First of three spur gears in a robot's wrist: it takes the drive from a short shaft and hands it to an idler.

Heights are from the outer face of the shaft's bearing.
- Shaft: 12 mm, with a 4 mm key from 2 to 18 mm and a circlip groove that begins at 19 mm.
- Bearing: its inner ring is 16.5 mm across at the face; the outer ring begins at about 24 mm.
- Idler: module 1.5, 26 teeth, 20° pressure angle, teeth from 9 to 19 mm, centre distance 46.5 mm.
- The pocket's wall is 42 mm from the shaft's axis.

The gear must not shift along the shaft. It carries 9 N m at most, in both directions, at up to 3,240 rpm in grease. Backlash in the pair should be no more than 0.06 mm. Quantity: 300 a year.

With module 1.5 and 46.5 mm between centres, the pair has 62 teeth, so this gear gets 36. It is 57 mm over the tips, well inside the pocket.

The teeth carry 9 / 0.027 = 330 N. On a face as wide as the idler's 10 mm, that is about 60 MPa at the root. I chose 16MnCr5, hobbed and case-hardened, because the gear reverses all its life. The bore is ground afterwards, and the flanks, hobbed slightly thick, are honed to size, which allows so small a backlash.

A 20 mm hub fills the 9 mm between bearing and teeth. It rests on the bearing's inner ring and stays clear of the outer one. The far face ends at 19 mm, against the circlip, so the gear is held both ways without a screw.

The 4 mm keyway runs right through, as a broach needs, and leaves 2.2 mm of hub above it.

CAD program (CadQuery, mm):

```python
"""Cross gear. z runs outward along the shaft, and the outer face of its bearing, from which the brief counts heights, lies at z = 64."""

from math import acos, cos, degrees, pi, radians, sin, tan
import cadquery as cq

LEAD = 0.5  # lead-in chamfer
BACKLASH = 0.03
KEY = {12: (4, 2.5, 1.8)}  # DIN 6885 by shaft: width, depth in shaft, in hub


def polar(r, angle):
    return r * cos(radians(angle)), r * sin(radians(angle))


def keyway(d, low, high):
    """A hub's keyway, toward +x."""
    width, _, depth = KEY[d]
    return cq.Workplane("XY", origin=(0, 0, low)).box(d / 2 + depth, width, high - low, centered=(False, True, False))


def flank(module, count, radius, backlash=BACKLASH):
    """Half the angle that a 20 degree involute tooth spans at a radius."""
    involute, base = lambda a: tan(a) - a, module * count / 2 * cos(radians(20))
    return degrees((pi * module / 2 - backlash) / (module * count) + involute(radians(20)) - involute(acos(min(base / radius, 1))))


def teeth(module, count, low, backlash=BACKLASH):
    """The outline of a spur gear, with a tooth on +x."""
    pitch = module * count / 2
    root, start, tip = pitch - 1.25 * module, max(pitch - 0.85 * module, pitch * cos(radians(20))), pitch + module
    half = lambda r: flank(module, count, r, backlash)
    foot = half(start) + degrees(0.3 * module / root)
    outline = cq.Workplane("XY", origin=(0, 0, low)).moveTo(*polar(root, -foot))
    for k in range(count):
        middle = 360 * k / count
        on = lambda r, way: polar(r, middle + way * half(r))
        fillet = lambda way: tuple(
            0.75 * a + 0.25 * b
            for a, b in zip(on(root + 0.2 * module, way), polar(root + 0.1 * module, middle + way * foot))
        )
        if k:
            outline = outline.lineTo(*polar(root, middle - foot))
        outline = (
            outline.threePointArc(fillet(-1), on(start, -1))
            .threePointArc(on((start + tip) / 2, -1), on(tip, -1))
            .lineTo(*on(tip, 1))
            .threePointArc(on((start + tip) / 2, 1), on(start, 1))
            .threePointArc(fillet(1), polar(root, middle + foot))
        )
    return outline.close()


GEAR_FLOOR_Y = 64
TRANSFER_MODULE, TRANSFER_TEETH, TRANSFER_Y, TRANSFER_T = 1.5, 36, 73, 10
CROSS_END = TRANSFER_Y + TRANSFER_T
BORE, HUB = 12, 20  # diameters

hub = (
    cq.Workplane("XY", origin=(0, 0, GEAR_FLOOR_Y))
    .circle(HUB / 2)
    .extrude(TRANSFER_Y - GEAR_FLOOR_Y)
    .faces("<Z")
    .edges()
    .chamfer(LEAD)
)

# the bore, with a lead-in at both ends
bore = (
    cq.Workplane("XZ")
    .polyline([
        (0, GEAR_FLOOR_Y),
        (BORE / 2 + LEAD, GEAR_FLOOR_Y),
        (BORE / 2, GEAR_FLOOR_Y + LEAD),
        (BORE / 2, CROSS_END - LEAD),
        (BORE / 2 + LEAD, CROSS_END),
        (0, CROSS_END),
    ])
    .close()
    .revolve(360, (0, 0), (0, 1))
)

result = (
    teeth(TRANSFER_MODULE, TRANSFER_TEETH, TRANSFER_Y)
    .extrude(TRANSFER_T)
    .union(hub)
    .cut(bore)
    .cut(keyway(BORE, GEAR_FLOOR_Y, CROSS_END))
)
```
